The sloping top of a bench instrument carries its keypad and display and closes the case. Measure in the plane of the face, from the point square above the middle of the top's lower front edge, 1 mm in front of the face's own edge: x across, y up the slope, depth square to the face. A keypad and bezel, together 178 mm wide and 2.06 mm thick, lie flush from y 33 to 230.5; the bezel must come off for service by a tab at the right edge, y 201. The display's card lies 12 mm deep, with screws 96 x 62 apart about (0, 187) and an 86 x 66 glass that rises to 2.26 mm depth. A flat cable leaves the keypad near (14, 46). The lower case's rim bears at 4.1 mm depth; inside, it runs from y 16.8 to 226 and is 157.5 mm wide in front and 160.5 behind. Four 2.9 mm tapping screws come from below at (±65, 50) and (±65, 180), from seats 15 mm deep. Fingers press with 4 N, and the top is wiped with ethanol. Keep within 210 x 245 mm; yearly need 3,000.

Eight screw bosses and a stepped face suit one injection moulding, in ABS, which stands brief wiping with ethanol.

The shell is 190 x 236 mm at its lower edge. The recess in its face is 2.06 mm deep, with 0.2 mm of play round the panel, and the 2.04 mm floor below backs the keys. An 87 x 67 mm opening clears the display glass, and an 18 x 28 mm slot passes the cable. A notch through the right edge gives access to the bezel's tab.

The bosses are 6 mm across with 2.3 mm pilot holes. Four end at 15 mm depth, on the lower case's seats, and four at 12 mm, on the display card. A rib 1.4 mm thick fits 0.2 mm inside the lower rim and locates the halves before the screws go in.

An 8.5 mm skirt hides the joint. Most of it leans by 8°, so it leaves the cavity easily; its lowest 1.8 mm is nearly upright and gives the edge gate a flat place.

CAD program (CadQuery, mm):

```python
"""Upper shell."""

from math import cos, radians, sin, tan
import cadquery as cq

WALL, DRAFT, PLAY = 2.5, 0.6, 0.2
CASE_W, CASE_L, SKIRT, SKIRT_HEM, SKIRT_DRAFT, FRONT_R, REAR_R = 190, 236, 8.5, 1.8, 8, 12, 6
SLOPE, FACE_Y, FACE_Z = 16, -1, 15.3
PANEL_W = 178
PANEL_FRONT = 33
PANEL_REAR = 230.5
PANEL_R = 3
KEY_BOARD_T, SPACER_T, CEILING = 0.8, 1, 4.1
OVERLAY_T = 0.26  # the thinnest film that can be formed here
RECESS = KEY_BOARD_T + SPACER_T + OVERLAY_T
TAIL_X, TAIL_Y, TAIL_SLOT = 14, 46, (18, 28)
VIEW_Y = 187
TAB_Y, TAB = 201, (2, 11)
DISPLAY_GLASS = (86, 66)
DISPLAY_SCREWS = (96, 62)
DISPLAY_DEPTH = 12
CASE_SCREWS = [(x, y) for y in (50, 180) for x in (-65, 65)]
BOSS_D, BOSS_DEPTH, PILOT_D, RIB_T, RIB_DEPTH = 6, 15, 2.3, 1.4, 6.5
PAD_T = 0.8
PLATE_T = 3.04
PLATE_TOP = PAD_T + PLATE_T
TUB_W = 162
TUB_FRONT = 14
TUB_REAR = 219
TUB_R = 6
TUB_DRAFT = 1.5


def rounded(front, rear):
    """A symmetrical outline through its right-hand corners (x, y, radius)."""
    (x0, y0, r0), (x1, y1, r1) = front, rear
    return (
        cq.Sketch()
        .polygon([(x0, y0), (x1, y1), (-x1, y1), (-x0, y0), (x0, y0)])
        .vertices("<Y")
        .fillet(r0)
        .reset()
        .vertices(">Y")
        .fillet(r1)
        .reset()
    )


def four(pitch):
    return [(x * pitch[0] / 2, y * pitch[1] / 2) for y in (-1, 1) for x in (-1, 1)]


def shell_body(inset, depth):
    """The upper shell's drafted block, inset from its skirt, up to a depth under its face."""
    outline = rounded(
        (CASE_W / 2 - inset, inset, FRONT_R - inset),
        (CASE_W / 2 - inset, CASE_L - inset, REAR_R - inset),
    )
    return (
        cq.Workplane("XY", origin=(0, 0, -SKIRT))
        .placeSketch(outline)
        .extrude(SKIRT_HEM, taper=DRAFT)  # an upright hem for the gate
        .faces(">Z")
        .extrude(SKIRT - SKIRT_HEM - depth, taper=SKIRT_DRAFT)
    )


def rim_outline(inset):
    """The inside of the lower shell's rim, as the upper shell's rib meets it."""
    slope = radians(SLOPE)
    corners = []
    for y, out, depth in ((TUB_FRONT + WALL + inset, -1, CEILING), (TUB_REAR - WALL - inset, 1, RIB_DEPTH)):
        along = (y - FACE_Y - depth * sin(slope)) / cos(slope)
        height = FACE_Z + along * sin(slope) - RIB_DEPTH * cos(slope)
        spread = (height - PLATE_TOP) * tan(radians(TUB_DRAFT))
        corners.append((TUB_W / 2 - WALL - inset + spread, along + out * spread, TUB_R - inset))
    return rounded(*corners)


def rim_block(inset, depth, taper=0):
    """A block inside the rim, from the underside of the wall down to a depth."""
    return (
        cq.Workplane("XY", origin=(0, 0, -WALL))
        .placeSketch(rim_outline(inset))
        .extrude(WALL - depth, taper=taper)
    )


def pocket(x, y, width, length, radius, depth):
    """A round-cornered cutter, from the face down to a depth."""
    return (
        cq.Workplane("XY", origin=(x, y, -depth))
        .box(width, length, depth, centered=(True, True, False))
        .edges("|Z")
        .fillet(radius)
    )


bosses = [(*place, BOSS_DEPTH) for place in CASE_SCREWS] + [(x, VIEW_Y + y, DISPLAY_DEPTH) for x, y in four(DISPLAY_SCREWS)]

# the room, with a locating rib and a floor under the recess
rib = rim_block(PLAY, RIB_DEPTH, taper=1).cut(rim_block(PLAY + RIB_T, RIB_DEPTH, taper=-1))
# the land that the lower shell's rim bears on
land = rim_block(-RIB_T, CEILING).cut(rim_block(PLAY + RIB_T / 2, CEILING))
floor = cq.Workplane("XY", origin=(0, PANEL_FRONT - WALL + CASE_L / 2, -CEILING)).box(
    CASE_W, CASE_L, CEILING, centered=(True, True, False)
)
room = shell_body(WALL, WALL).cut(rib).cut(land).cut(floor)

shell = shell_body(0, 0).faces(">Z").edges().fillet(1.5).cut(room)

# recess for keypad and bezel, and the pry notch
recess = pocket(
    0,
    (PANEL_FRONT + PANEL_REAR) / 2,
    PANEL_W + 2 * PLAY,
    PANEL_REAR - PANEL_FRONT + 2 * PLAY,
    PANEL_R + PLAY,
    RECESS,
)
notch = cq.Workplane("XY", origin=(CASE_W / 2, TAB_Y, 0)).rect(CASE_W - PANEL_W, TAB[1] + 1).extrude(-RECESS)
shell = shell.cut(recess.union(notch))

# openings for the display and the keypad's tail
shell = shell.cut(pocket(0, VIEW_Y, DISPLAY_GLASS[0] + 1, DISPLAY_GLASS[1] + 1, 1, CEILING))
shell = shell.cut(pocket(TAIL_X, TAIL_Y + TAIL_SLOT[1] / 3, *TAIL_SLOT, 2, CEILING))

for x, y, depth in bosses:
    foot = cq.Vector(x, y, -depth)
    boss = cq.Solid.makeCone(BOSS_D / 2, BOSS_D / 2 + 0.15, depth - CEILING, foot)
    pilot = cq.Solid.makeCone(PILOT_D / 2, PILOT_D / 2 - 0.12, depth - CEILING + 0.7, foot)
    shell = shell.union(cq.Workplane(obj=boss)).cut(cq.Workplane(obj=pilot))

result = shell
```
